- Anchors the lower end of a tension spring on a drone's retracting leg.
- Datum: leg axis.
- The leg is a 16 mm laminate tube. The tube must not be drilled here.
- A bought steel post with a 6 mm long M3 thread holds the spring's hook, 8.5 mm beyond the face that the post seats on.
- That face must lie 14.74 mm behind the leg axis, level with the upper post's, so that the spring runs parallel to the leg's plane.
- The spring pulls with at most 37 N, nearly along the leg, towards the hub.
- Used outdoors at -10 to 40 °C.
- Quantity: 6,000 a year.

With no hole allowed in the tube, glue has to hold the pull. A ring 10 mm wide gives π × 16 × 10 = 500 mm² of bond, so 37 N is only 0.07 MPa in shear. The pull also tips the ring with 37 N × 23 mm = 0.86 N m, which presses it on the tube with about 3 MPa. The 16.1 mm bore leaves the glue its gap, and the wall is 2.5 mm.

A round boss, 6.6 mm across, reaches out to the post's seat at 14.74 mm. The hook pulls 12.7 mm beyond the boss's root. That makes 0.47 N m on a section modulus of 27 mm³ after the thread, or 17 MPa, which PA6-GF30 stands.

The part is moulded, with a slide that cores the boss for tapping. The M3 thread is cut afterwards, since the post is a machine-threaded part. The ring's outside falls away slightly from its middle for draft, and its rims are rounded.

CAD program (build123d, mm):

```python
"""Leg collar."""

from build123d import *

GLUE_GAP = 0.1
SHEET = 3.04
FORK_GAP = 23.4
CHEEK_FACE = FORK_GAP / 2 + SHEET
LEG_D = 16
COLLAR_WIDTH = 10
PILOT = 2.3
WALL, BOSS_D = 2.5, 6.6
UP = (Align.CENTER, Align.CENTER, Align.MIN)


def turned(*profile):
    """A solid of revolution about z from (radius, z) corners; a third number rounds that corner."""
    with BuildPart(mode=Mode.PRIVATE) as body:
        with BuildSketch(Plane.XZ) as section:
            Polygon(*[corner[:2] for corner in profile], align=None)
            for r, z, radius in (corner for corner in profile if len(corner) == 3):
                fillet(section.vertices().sort_by_distance(Vector(r, z))[0], radius)
        revolve(axis=Axis.Z)
    return body.part


drilled = True

r, half = (LEG_D + GLUE_GAP) / 2, COLLAR_WIDTH / 2
with BuildPart() as collar:
    add(turned((0, -half), (r + WALL - 0.2, -half, 0.8), (r + WALL, 0), (r + WALL - 0.2, half, 0.8), (0, half)))
    with Locations(Rot(-90, 0, 0)):
        Cylinder(BOSS_D / 2, CHEEK_FACE, align=UP)
        Cylinder((3 if drilled else PILOT) / 2, CHEEK_FACE, align=UP, mode=Mode.SUBTRACT)
    Hole(r)

result = collar.part
```
